A plastic socket holder hangs on one threaded post of a robot's frame. Tightening nuts onto plastic would crush it, and the grip would fade. This part takes the nuts' force instead, and keeps the holder from swinging round when someone pulls a plug.

- The post is an M8 rod.
- The holder is 80 mm high. Its top and bottom lugs have square holes of 12.2 mm.
- An M8 nut with a 16 mm washer presses on each end, with about 5 kN.
- The holder may have a little play up and down.
- Dry indoor use; five a year.

A square tube does both jobs: it stands between the washers like a spacer, and its flats stop the holder from turning. Stock tube of 12 x 12 mm with a 1.5 mm wall fits the lugs with 0.2 mm of play, and its 9 mm inside passes the M8 rod. It only has to be sawn and tumbled.

I cut it to 80.3 mm, slightly longer than the holder. The section is 12² − 9² = 63 mm², so 5 kN gives 79 MPa, which 6063-T6 carries easily. Under that load the tube shortens by about 0.1 mm. Some 0.2 mm remain, and the washers never clamp the plastic.

The part in CadQuery (millimetres):

```python
"""Holder tube. Takes the nuts' whole force past the holder's lugs, and keeps the holder from swivelling."""

import cadquery as cq

HOLDER_H = 80
W = 12
WALL = 1.5
L = HOLDER_H + 0.3

result = (
    cq.Workplane("XY")
    .rect(W, W)
    .rect(W - 2 * WALL, W - 2 * WALL)
    .extrude(L)
)
```
